- Purpose: carries the clamp force of a wheel's axle bolt across a hollow rail, so that the rail isn't squashed.
- Rail: aluminium tube, 25 mm square with a 3 mm wall.
- Datum: the rail's inner face. That wall has an 18.5 mm opening on the bolt's axis. The far wall begins at 22 mm and has a 12.5 mm bolt hole.
- Bolt: M12, with a washer of 24 mm outside and 13 mm bore on each face of the rail.
- Clamp force: about 10 kN.
- Wet outdoors; pushed in by hand when the wheel is fitted.
- Two a cart, 4,000 a year.

A plain ring does the job. It is 22 mm long, so one end stands on the inside of the far wall while the other is flush with the near face, under the washer. The bolt then squeezes solid metal and one wall, not a hollow.

The outside is 18 mm, which leaves 0.25 mm all round in the opening. The bore is 13 mm, 0.5 mm clear round the bolt. Between them is a 2.5 mm wall with an area of 122 mm², so 10 kN gives 82 MPa. 6061-T6 bar carries that easily, since the ring is never welded, and it matches the rail's alloy. It is turned and parted off from bar.

CAD program (OpenSCAD, mm):

```openscad
// Axle sleeve.

$fn = 96;

TUBE = 25;
TUBE_WALL = 3;
AXLE_SLEEVE_D = 18;
SLEEVE_L = TUBE - TUBE_WALL;
SLEEVE_WALL = 2.5;

outside = AXLE_SLEEVE_D;
bore = AXLE_SLEEVE_D - 2 * SLEEVE_WALL;
length = SLEEVE_L;

linear_extrude(height = length)
    difference() {
        circle(d = outside);
        circle(d = bore);
    }
```
